A small peeling head tilts freely on a pin as it follows a melon. Between fruits, something must tip it back to its starting stop, ready for the top of the next one.

- The head turns through 130° from that stop. Angles count anticlockwise, seen from the head towards the arm.
- Return torque: at least 0.01 N·m at the stop, and no more than 0.12 N·m at the far end, or the head follows the rind badly.
- Space: round a 13 mm sleeve, 14 mm long between its flange and the head.
- Fixed abutment: an edge of the arm, 12.5 mm from the pin's axis, at +37°.
- Moving abutment: a 4 mm pin on the head, its centre 14.5 mm from the axis. It stands at −41° at the stop and goes to −171°.
- Juice, hot wash water, food contact.
- 50 a year.

A torsion spring fits round the sleeve and needs no anchor beyond the two abutments. It is wound from 1 mm stainless 301 spring wire: just under 6 coils on a mean diameter of 15.5 mm, left-handed, so that the head's travel winds it tighter.

The wire in the coils and legs works out at about 0.55 N·mm per degree. The spring is wound 30° more open than it sits, which gives 0.016 N·m at the stop. After 130° more it gives 0.09 N·m, and the wire sees roughly 900 MPa, which hard-drawn spring wire can take.

Winding up shrinks the coil's inside from 14.5 to about 13.6 mm, still clear of the 13 mm sleeve. The 2 mm pitch leaves gaps that rinse out, and the coil takes 12.9 mm of the 14. The straight legs are 13 mm long. They touch their abutments 9.4 and 10.3 mm out, so neither can slip off.

The part in build123d (millimetres):

```python
"""Tilt spring, drawn as it sits at the head's stop; free, it is 30 degrees more open.

z runs along the pin towards the head, from the middle of the wire in the leg on the arm's edge; x lies at the brief's -12 degrees.
"""

import math
from build123d import *

ARM_T = 15
TILT = 65
HORN_Y = (10, 20)
STOP_D = 4
STOP_R = 14.5
STOP_ANGLE = TILT + math.degrees(math.asin((ARM_T + STOP_D) / 2 / STOP_R))
SPRING_WIRE = 1
SPRING_R = 7.75
SPRING_PITCH = 2
SPRING_LEG = 13
SPRING_START = math.degrees(math.atan2(ARM_T / 2, HORN_Y[0]) - math.acos((SPRING_R + SPRING_WIRE / 2) / math.hypot(ARM_T / 2, HORN_Y[0])))
SPRING_END = TILT - STOP_ANGLE + math.degrees(math.acos((SPRING_R + (SPRING_WIRE + STOP_D) / 2) / STOP_R))
SPRING_WIND = (SPRING_START - SPRING_END) % 360 + 5 * 360
FRONT = (0, -1, 0)


def polar(radius, angle, about=(0, 0)):
    return (about[0] + radius * math.cos(math.radians(angle)), about[1] + radius * math.sin(math.radians(angle)))


SPRING_H = SPRING_PITCH * SPRING_WIND / 360
SPRING_TIPS = [(SPRING_R, SPRING_LEG, 0), (*polar(SPRING_LEG, -SPRING_WIND - 90, polar(SPRING_R, -SPRING_WIND)), SPRING_H)]

with BuildPart() as spring:
    with BuildLine() as wire:
        coil = Helix(SPRING_PITCH, SPRING_H, SPRING_R, lefthand=True)
        Line(SPRING_TIPS[0], coil @ 0)
        Line(coil @ 1, SPRING_TIPS[1])
    with BuildSketch(Plane(SPRING_TIPS[0], z_dir=FRONT)):
        Circle(SPRING_WIRE / 2)
    sweep(path=wire.wire())

result = spring.part
```
